Flat lifting belts, 50 mm wide and 2 mm thick, wind on themselves on cores 176 mm in diameter and 54 mm wide, and this part walls them in on the drum. Cores stand at 66 mm pitch on a 45 mm shaft whose 14 mm key stands 3.5 mm proud; the cores fit the key closely and take the belt torque. Three M10 tie rods at 58 mm radius, equally spaced with one opposite the key, clamp the stack. Full coils reach 111 mm radius, and other machinery passes 155 mm from the shaft's axis. The hoist rides on an overhead carrier, where mass counts; 200 are needed a year.

The disc guides belts and spaces cores, but it need not drive anything. So it is a flat plate, profile-cut from 12 mm 5052 aluminium, which fills the space between 54 mm cores at 66 mm pitch. It weighs about 1.8 kg; in steel it would be 5.3 kg.

At 272 mm diameter the rim stands 25 mm above a full coil, enough to catch a belt that climbs, and stays 19 mm clear of the passing machinery. The belts have only 2 mm of room on each side, so they rub on the rim when the load sways. Its edges, if left square from the profile cutting, would cut into them, so both are rounded to a 2 mm radius and smoothed before the disc is fitted. That leaves 23 mm of flat wall above a full coil.

The bore is 45.4 mm and the keyway 14.6 mm wide, both deliberately loose. The disc slides along the shaft easily and leaves the torque to the cores, so the cut edges of bore and keyway need no machining. Three 11 mm holes pass the tie rods.

The model, in OpenSCAD:

```openscad
// Drum disc.

$fn = 96;

CLEAR_10 = 11;
SHAFT_D = 45;
DISC_D = 272;
DISC_T = 12;
RIM_R = 2;  // smoothed after rounding, as the belts rub on it
TIE_RODS = [for (a = [60, 180, 300]) 58 * [cos(a), sin(a)]];
DRUM_KEY = [14, 9, 250, 5.5];
eps = 0.01;

function hub_depth(shaft, key) = shaft / 2 + key[1] - key[3] + 0.3;

module drill(d, points, depth) {
    for (p = points)
        translate([p[0], p[1], -eps])
            cylinder(d = d, h = depth + 2 * eps);
}

module rounded_disc() {
    rotate_extrude($fn = 360)
        hull() {
            square([DISC_D / 2 - RIM_R, DISC_T]);
            for (y = [RIM_R, DISC_T - RIM_R])
                translate([DISC_D / 2 - RIM_R, y])
                    circle(r = RIM_R);
        }
}

module keyway() {
    width = DRUM_KEY[0] + 2 * 0.3;
    translate([0, -width / 2, -eps])
        cube([hub_depth(SHAFT_D, DRUM_KEY) + 0.5, width, DISC_T + 2 * eps]);
}

difference() {
    rounded_disc();
    drill(SHAFT_D + 0.4, [[0, 0]], DISC_T);
    keyway();
    drill(CLEAR_10, TIE_RODS, DISC_T);
}
```
